The rover's circuit boards should go into its hull as one pre-wired unit. Design what carries them.

Datum: the unit's centre on the hull floor, x across, y rearward. Two M4 floor studs stand at (20, ±38). The power board is 110 x 116, with M3 holes on 100 x 106, centred at (-44, 0). The motor driver is 74 x 52, with holes on 67 x 45, centred at (62, -4). Both need 8 mm of air below.

Cables enter 44 mm above the floor, from the rear at x = -74, -44, -14 and 22 and from the front at x = -70. They pass bought grommets with 24 mm necks. A clear cover goes over the top and both x ends; inside it is 205 long and 63 high. Battery and motors leave 79 mm ahead and 100 mm behind the datum.

The hull is dry, but it shakes. 30 a year.

A U of 2 mm sheet does the whole job with two bends: a floor for the boards and two walls for the cables. The cover closes the ends, so the tray leaves them open. I use 5052-H32, laser cut flat with all its holes, then bent at 2.5 mm inside radius. At 30 a year that needs no tool of its own.

The tray is 204 mm long, half a millimetre short of the cover at each end, and its walls are 62 mm high. They stand 130 mm apart inside, which leaves 7 mm beside the 116 mm board and keeps its mounting holes 12 mm from the walls.

Eight 4.2 mm holes take pressed-in M3 standoffs, so a board comes off with a driver alone and no loose nuts underneath. Two 4.5 mm holes drop over the floor studs, in the gap between the boards, where a socket still reaches. Five 24 mm wall holes hold the grommets, which keep vibrating cables off the cut edges.

CAD program (FreeCAD, mm):

```python
"""Electronics tray."""

import FreeCAD as App
import Part
from FreeCAD import Vector

CLEAR = {3: 3.4, 4: 4.5, 5: 5.5, 6: 6.6}
CLINCH = {3: (4.2, 6.3, 1.5), 4: (5.4, 7.9, 2), 5: (6.4, 8.7, 2)}  # shank, body, height
THIN = 2
THIN_BEND = 2.5
BAY = (204, 130, 62)
BAY_STUDS = [(20, -38), (20, 38)]
GROMMETS = [(-74, 1), (-44, 1), (-14, 1), (22, 1), (-70, -1)]  # across, and in the rear or front wall
GROMMET_Z = 44
GROMMET_HOLE = 24
BOARD_AT = (-44, 0)
BOARD_HOLES = (100, 106)
DRIVER_AT = (62, -4)
DRIVER_HOLES = (67, 45)


def grid(at, pitch):
    return [(at[0] + i * pitch[0] / 2, at[1] + k * pitch[1] / 2) for i in (-1, 1) for k in (-1, 1)]


STANDOFFS = grid(BOARD_AT, BOARD_HOLES) + grid(DRIVER_AT, DRIVER_HOLES)


def rounded_block(width, bottom, top, radius):
    """Block along the tray, with its two long bottom edges rounded."""
    block = Part.makeBox(BAY[0], width, top - bottom, Vector(-BAY[0] / 2, -width / 2, bottom))
    edges = [
        e for e in block.Edges
        if abs(e.CenterOfMass.z - bottom) < 1e-6 and abs(e.CenterOfMass.x) < 1e-6
        and abs(e.Length - BAY[0]) < 1e-6
    ]
    return block.makeFillet(radius, edges)


outside = rounded_block(BAY[1] + 2 * THIN, 0, BAY[2], THIN_BEND + THIN)
inside = rounded_block(BAY[1], THIN, BAY[2] + 10, THIN_BEND)
tray = outside.cut(inside)

holes = []
for x, y in BAY_STUDS:
    holes.append(Part.makeCylinder(CLEAR[4] / 2, THIN + 2, Vector(x, y, -1)))
for x, y in STANDOFFS:
    holes.append(Part.makeCylinder(CLINCH[3][0] / 2, THIN + 2, Vector(x, y, -1)))
for x, wall in GROMMETS:
    start = Vector(x, wall * (BAY[1] / 2 - 1), GROMMET_Z)
    holes.append(Part.makeCylinder(GROMMET_HOLE / 2, THIN + 2, start, Vector(0, wall, 0)))

result = tray.cut(holes)
Part.show(result)
```
